Make the turning lock for a brooch catch, worked by a thumb, for 300 brooches a year. It sits in a 2.0 mm bore 2.1 mm long, open on one side from 25 degrees above level to a shelf 0.75 mm below the axis, with walls 1.8 mm in outer radius and a 1.0 mm slit round the middle whose flat floor lies 0.75 mm below the axis on both sides. The walls stand upright until the lock is laid in, and are then curled over it to close the bore. A 0.9 mm pin slides in through the opening and springs away from the frame with about 1.3 N; the lock must keep hold of it without a finger even while open, then cover the opening after a quarter turn and stay shut, and it may rise up to 3.3 mm above its axis as it turns.

The lock is a slotted roller with a fin, milled in nickel silver from both sides of a small plate. The hub is 2.02 mm, 0.02 mm tight in its bore, so friction holds it wherever it is left.

The slot is 1.1 mm wide for the 0.9 mm pin. Open, it points 12 degrees down towards the frame, so the pin, which springs up, stays hooked. The slot ends 0.15 mm off the axis and 10 degrees past centre. Shut, the pin's spring therefore pushes the roller towards its stop. The lever is small, and friction does most of the holding.

The fin is 0.9 mm thick and runs in the slit. Two of its edges lie 0.75 mm from the axis at right angles to each other, so they land on the slit's floor 90 degrees apart. Two 0.7 mm thumb lugs stand 2.4 mm from the axis and clear the walls by 0.25 mm. The slot's edge under which the pin slides in is rounded 0.1 mm.

The model, in FreeCAD:

```python
"""Rotor."""

import math

import FreeCAD as App
import Part
from FreeCAD import Vector

CATCH_W = 2.1
LIP = 0.75
LUG_D, LUG_R, LUG_L, LUG_ANGLE, FIN_T, FIN_TOE, FIN_HEEL = 0.7, 2.4, 2.4, 45, 0.9, 1.7, 2
ROTOR_D, ROTOR_TIGHT, ROTOR_TURN = 2, 0.02, 90  # the bore's walls are closed tight on the hub; the fin lies on the slit's floor at both ends of its turn
MOUTH, MOUTH_DROOP, JAW_ROUND = 1.1, 12, 0.1  # open, the rotor's slot points down toward the frame, and hooks the pin
DETENT, DETENT_ANGLE = 0.15, 100  # the slot ends off the axis and past centre, so that the sprung pin holds the rotor shut


def polar(radius, degrees):
    return Vector(radius * math.cos(math.radians(degrees)), radius * math.sin(math.radians(degrees)), 0)


lug, hub, slot = polar(LUG_R, LUG_ANGLE), (ROTOR_D + ROTOR_TIGHT) / 2, -ROTOR_TURN - MOUTH_DROOP
outline = Part.makePolygon([
    Vector(0, -LIP, 0),
    Vector(FIN_TOE, -LIP, 0),
    *[lug + polar(LUG_D / 2, LUG_ANGLE + side) for side in (-55, 45)],
    Vector(-LIP, FIN_HEEL, 0),
    Vector(-LIP, 0, 0),
    Vector(0, -LIP, 0),
])
outline.translate(Vector(0, 0, -FIN_T / 2))
fin = Part.Face(outline).extrude(Vector(0, 0, FIN_T))

mouth = Part.makeCylinder(MOUTH / 2, 2 * CATCH_W, Vector(0, 0, -CATCH_W)).fuse(
    Part.makeBox(2 * hub, MOUTH, 2 * CATCH_W, Vector(0, -MOUTH / 2, -CATCH_W))
)
mouth.Placement = App.Placement(polar(DETENT, DETENT_ANGLE), App.Rotation(Vector(0, 0, 1), slot))

rotor = (
    fin
    .fuse(Part.makeCylinder(hub, CATCH_W, Vector(0, 0, -CATCH_W / 2)))
    .fuse(Part.makeCylinder(LUG_D / 2, LUG_L, lug - Vector(0, 0, LUG_L / 2)))
    .cut(mouth)
    .removeSplitter()
)
jaw = min(rotor.Edges, key=lambda edge: edge.CenterOfMass.y)
rotor = rotor.makeFillet(JAW_ROUND, [jaw])

result = rotor
Part.show(result)
```
